- Holds a flooded motor in the middle of a boat's ducted propeller, across the intake.
- Datum: duct axis, s forward from the outlet, y up.
- Motor flange: 30 mm diameter, face at s 41.5, with a 15 mm spigot to s 43.5. A 13 mm bearing ends flush with the spigot; its outer ring must be held from ahead, while its 7 mm inner ring turns free.
- Nose cone: 30 mm diameter, seated at s 49.5. Two M3 screws at x ±10.5 pass through to the flange.
- Duct: 52 mm bore, 60 mm outside, four radial M2.5 screws at s 45.5, at 45° to the vertical; at the top a 10 mm slot, open forward from s 41.
- Three 2 mm motor leads leave the flange at y 10.7 and must reach that slot out of the stream.
- Loads: 70 N ahead or astern, 0.42 N·m.
- Silty water and weed. 240 a year.

Four arms carry the load and one hollow fin carries the leads. Sintered nylon makes the fin's passage without a core, and water does not corrode it.

The arms are ellipses, 7.8 mm along the stream and 3.6 mm across, but only for 4.4 mm out from the hub; their bosses, 7.4 mm across, fill the other 6.5 mm. Arms, bosses and fin block about 360 of the intake's 1420 mm², a quarter. Each takes 70 / 4 = 17.5 N at the duct, 10.9 mm from the hub: 191 N·mm over 21.5 mm³ is 9 MPa. The torque adds about 4 MPa. Sintered nylon stands several times that. Each arm ends in a 7.4 mm boss with a threaded insert for its duct screw.

The hub is 8 mm long. Its bore steps from 15.2 to 11.2 mm, and that shoulder holds the bearing's outer ring: 70 N over 34 mm² is 2 MPa.

The fin is 9.6 mm wide, so its end keys into the 10 mm slot. Its passage, 7 × 4.4 mm, takes the three leads.

The part in CadQuery (millimetres):

```python
"""Motor spider."""

import cadquery as cq

CLEAR = {2.5: 2.9, 3: 3.4, 4: 4.5, 5: 5.5}  # clearance holes
DUCT_D = 60
DUCT_BORE = 52
HUB_D = 30
FORE_BEARING_W = 5
ABUTMENT_D = 11.2
SPIDER_S = 41.5
NOSE_S = 49.5
NOSE_TIP = 68
BEARINGS_S = (17, 38.5)
ARM_S, ARM_ANGLES = 45.5, (45, 135, 225, 315)
NOSE_SCREWS = [(-10.5, 0), (10.5, 0)]
WIRE_Y = 10.7
WIRE_SLOT = 7
FIN_W = 9.6
FIN_S = ARM_S - 0.2

SPIGOT_D = 15
SPIGOT_END = BEARINGS_S[1] + FORE_BEARING_W
ARM_TIP = DUCT_BORE / 2 - 0.1

arm = (
    cq.Workplane("YZ", origin=(HUB_D / 2 - 2, 0, ARM_S))
    .ellipse(1.8, 3.9)
    .extrude(8)
    .union(cq.Workplane("YZ", origin=(ARM_TIP + 1, 0, ARM_S)).circle(3.7).extrude(-7.5))
    .intersect(cq.Workplane("XY").circle(ARM_TIP).extrude(NOSE_TIP))
    .cut(  # for M2.5 inserts
        cq.Workplane("YZ", origin=(ARM_TIP, 0, ARM_S)).circle(3.5 / 2).extrude(10.4 / 2, both=True)
    )
)

fin = (  # its end is keyed in the duct's slot
    cq.Workplane("XZ", origin=(0, 12, SPIDER_S))
    .rect(FIN_W, NOSE_S - SPIDER_S, centered=(True, False))
    .extrude(12 - DUCT_D / 2)
    .edges("|Y and >Z")
    .fillet(3.5)
    .edges("|Y and <Z")
    .fillet(1.5)
)

base = cq.Workplane("XY", origin=(0, 0, SPIDER_S))
spider = base.circle(HUB_D / 2).extrude(NOSE_S - SPIDER_S).union(fin)
for angle in ARM_ANGLES:
    spider = spider.union(arm.rotate((0, 0, 0), (0, 0, 1), angle))

wire_slot = (
    cq.Workplane("XZ", origin=(0, WIRE_Y, FIN_S))
    .rect(WIRE_SLOT, 4.4)
    .extrude(-DUCT_D / 2)
    .edges("|Y")
    .fillet(1)
)

spider = (
    spider.cut(base.circle(SPIGOT_D / 2 + 0.1).extrude(SPIGOT_END - SPIDER_S))
    .cut(base.circle(ABUTMENT_D / 2).extrude(10))
    .cut(base.pushPoints(NOSE_SCREWS).circle(CLEAR[3] / 2).extrude(10))
    .cut(  # room for the leads to turn into the fin
        base.center(0, WIRE_Y).rect(WIRE_SLOT, HUB_D - 2 * WIRE_Y).extrude(6)
    )
    .cut(wire_slot)
)

result = spider
```
